Between a neutral contact and a phase contact in a 600 V meter socket there is only 2.9 of air. We want an insulating sheet in that gap, 40,000 a year.

Heights are from the top of the plastic deck on which it stands. Both contacts are 19 wide along the gap, centred on the sheet, and reach 41 high. Past one edge of the neutral contact its metal runs on along the gap, from 13 to 20 high. The deck is 4 thick, open underneath, and has one slot through it, centred under the sheet: 1.2 x 9.3 at the top, narrowing to 1.06 x 9.16 at the bottom. The sheet has to go in from above by hand, after the contacts are fitted, and stay put without tools or loose parts. It carries no load, but a small arc may brush it if a meter is pulled carelessly, and the contacts run warm.

A flat sheet is enough, so it is cut on a steel-rule die from 1.0 vulcanised fibre. The slot's narrow end leaves it only 0.06 of play, so fibre over 1.05 thick must be turned away. Fibre resists brief arcs and is tough enough for a snap fit.

The upper part is 27 wide and 42.5 high: 4 beyond the contacts at each edge and 1.5 above them. Lower down it widens to 33, up to 26 high, because the neutral metal runs on there: the sheet ends 7 beyond the phase contact.

Two prongs, 3 wide with 3 between them, go through the slot. Their barbs are 10.2 across against 9.16 at the slot's narrow end, so the prongs bend together on the way in and spring out under the deck. To make them supple, the sheet is cut away beside them to 9 above the deck.

Those cut-outs are the weak spot. Air can pass there between the two contacts, so the voltage test must cover the foot of the barrier as well as its edges.

The part in CadQuery (millimetres):

```python
"""Fibre barrier."""

import cadquery as cq

FIBRE_W = 27
FIBRE_H = 42.5
FIBRE_T = 1
FIBRE_FOOT, PRONG_W, PRONG_ROOT, BARB = (33, 26), 3, 9, 0.6
DECK_T = 4


def barrier_leaf(width, height):
    """A sheet that stands on the deck, with two barbed prongs that catch under it"""
    inner, outer, catch = PRONG_W / 2, 1.5 * PRONG_W, -DECK_T - 0.1
    sheet = cq.Workplane("XY").center(0, height / 2).rect(width, height).extrude(FIBRE_T)
    notch = cq.Workplane("XY").rect(5 * PRONG_W + 1, 2 * PRONG_ROOT).extrude(FIBRE_T)
    prong = (
        cq.Workplane("XY")
        .polyline([
            (inner, PRONG_ROOT),
            (inner, catch - 4),
            (outer - BARB, catch - 4),
            (outer + BARB, catch),
            (outer, catch),
            (outer, PRONG_ROOT),
        ])
        .close()
        .extrude(FIBRE_T)
    )
    return sheet.cut(notch).union(prong).union(prong.mirror("YZ"))


fibre = barrier_leaf(FIBRE_W, FIBRE_H).union(barrier_leaf(*FIBRE_FOOT))

result = fibre
```
